A caster's steel stem stands loosely in the socket of a chair leg. A part in a groove of the stem has to hold it there by friction, so that the caster stays in when the chair is lifted.

- Stem: 10.9 mm across. The groove is 7.9 mm across at its root and 2.0 mm wide, centred 15.5 mm above the leg's underside.
- Socket: plain steel, 11.0 to 11.2 mm in bore, with a 0.4 mm, 45 degree chamfer at the mouth.
- Hold: 25 N against a straight pull in any of these sockets.
- The buyer pushes the stem in by hand, and may take it out and refit it.
- The part must go onto the finished stem without tools that mark it, and must not dig into the socket's mouth.
- The chair's weight does not pass through it.
- Dry indoor air. Yearly need: 500,000.

An open ring of round spring wire can close by the few tenths that the sockets vary, and its round section rides over the chamfered mouth. It is coiled, cut and zinc plated.

The wire is 1.4 mm, which leaves 0.6 mm of side room in the groove. Free, the ring is 11.5 mm across, so it closes by 0.3 mm in the widest socket and 0.5 mm in the narrowest. At 11.0 mm outside it is 8.2 mm inside, still clear of the 7.9 mm root.

It runs through 255 degrees. The opening is about 7.2 mm, so the ring spreads by some 0.7 mm to go on from the side. Its ends are chamfered 0.28 mm to keep them from digging in.

Hold and fitting force pull against each other. I estimate 18 N in a slick 11.2 mm socket, short of the 25 N, and about 215 N to enter an 11.0 mm one, which is hard by hand. Both are to be tested.

CAD program (FreeCAD, mm):

```python
"""Grip ring."""

import FreeCAD as App
import Part
from FreeCAD import Vector

GRIP_RING_D, GRIP_WIRE, RING_ARC = 11.5, 1.4, 255  # free
RING_CHAMFER = 0.2  # of the wire's diameter: the ends ride over a bore's mouth without digging in
outside = GRIP_RING_D
wire = GRIP_WIRE

circle = Part.makeCircle(wire / 2, Vector((outside - wire) / 2, 0, 0), Vector(0, 1, 0))
section = Part.Face(Part.Wire([circle]))
ring = section.revolve(Vector(0, 0, 0), Vector(0, 0, 1), RING_ARC)

end_edges = [
    edge
    for face in ring.Faces
    if isinstance(face.Surface, Part.Plane)
    for edge in face.Edges
]
ring = ring.makeChamfer(RING_CHAMFER * wire, end_edges)

result = ring
Part.show(result)
```
